Seven electrical units of a driverless truck stand in a bay beside its chassis web, facing forward. They need one mounting that is wired and serviced from the front.

- y is from the truck's centre line, z from the ground. The web's outer face is at y 162. M6 threads in it sit at z 284 and 580, 19 mm ahead of the units' mounting plane.
- The bay's shelf is at z 274 and ends at y 392.
- Units (y, z of the middle; pitch of two M4 screws, one above the other): drive 226, 500, 150; converter 326, 525, 100; contactors 206, 358, 80 and 264, 358, 80; fuses 312, 400, 90 and 312, 310, 46; distributor 352, 372, 160.
- Together 3 kg; shocks of 3 g.
- Units come off without reaching behind.
- 300 a year.

All the units face forward and the only strong wall is at their side, so an angle is the natural shape: one leg on the web, one across the bay. I laser-cut it from 4 mm S235 and fold it once, with 4 mm inside radius.

The thickness comes from the threads. Fourteen M4 holes are tapped straight into the sheet, a full diameter deep, so no nut has to be held behind. Strength is no issue: the units' 3 kg and the wide leg's own 2.1 kg at 3 g, together 103 mm from the web, make 15.5 N m, or about 18 MPa across the 316 mm height.

The wide leg runs from the web to y 375, just past the distributor, and stays over the shelf. It stands on the shelf at 274 and ends at 590, above the drive's upper screw at 575. The short leg reaches 30 mm ahead of the units' plane. Its two 6.6 mm holes lie under and over the units, where a driver still reaches them when everything is fitted.

The part in CadQuery (millimetres):

```python
"""Power plate; the truck's front is toward -x, and the units' mounting plane lies at x -232."""

import cadquery as cq

SIDES = (-1, 1)
CLEAR = {3: 3.4, 4: 4.5, 5: 5.5, 6: 6.6, 8: 9, 10: 11}  # clearance holes
FRAME_T = 8
WEB_Y = 150
WEB_T = 12
WEB_OUT = WEB_Y + WEB_T
SHELF_Z = 266
SHELF_TOP = SHELF_Z + FRAME_T
PLATE_X, PLATE_T, PLATE_OUT, PLATE_TOP, PLATE_FLANGE = -232, 4, 375, 590, 30
PLATE_SCREWS = [(PLATE_X - 19, z) for z in (SHELF_TOP + 10, PLATE_TOP - 10)]  # under and over the units, where a driver reaches them
UNITS = {
    "traction drive": ((226, 500), (90, 140, 50)),
    "converter": ((326, 525), (85, 90, 35)),
    "main contactor": ((206, 358), (50, 70, 50)),
    "charge contactor": ((264, 358), (50, 70, 50)),
    "fuse": ((312, 400), (30, 80, 30)),
    "control fuse": ((312, 310), (24, 36, 22)),
    "distributor": ((352, 372), (32, 150, 22)),
}


def unit_screws(size):
    return [(0, s * (size[1] / 2 + 5)) for s in SIDES]


middle = (SHELF_TOP + PLATE_TOP) / 2
outer = (PLATE_X + PLATE_T, WEB_OUT, middle)
inner = (PLATE_X, WEB_OUT + PLATE_T, middle)

plate = (
    cq.Workplane("XY", origin=(0, 0, SHELF_TOP))
    .polyline([
        (PLATE_X - PLATE_FLANGE, WEB_OUT),
        (PLATE_X + PLATE_T, WEB_OUT),
        (PLATE_X + PLATE_T, PLATE_OUT),
        (PLATE_X, PLATE_OUT),
        (PLATE_X, WEB_OUT + PLATE_T),
        (PLATE_X - PLATE_FLANGE, WEB_OUT + PLATE_T),
    ])
    .close()
    .extrude(PLATE_TOP - SHELF_TOP)
    .edges(cq.selectors.NearestToPointSelector(outer))
    .fillet(2 * PLATE_T)
    .edges(cq.selectors.NearestToPointSelector(inner))
    .fillet(PLATE_T)
)

flange_holes = (
    cq.Workplane("XZ", origin=(0, WEB_OUT, 0))
    .pushPoints(PLATE_SCREWS)
    .circle(CLEAR[6] / 2)
    .extrude(-PLATE_T)
)
unit_holes = (
    cq.Workplane("YZ", origin=(PLATE_X, 0, 0))
    .pushPoints([(y - u, z + v) for (y, z), size in UNITS.values() for u, v in unit_screws(size)])
    .circle(4 / 2)
    .extrude(PLATE_T)
)

result = plate.cut(flange_holes).cut(unit_holes)
```
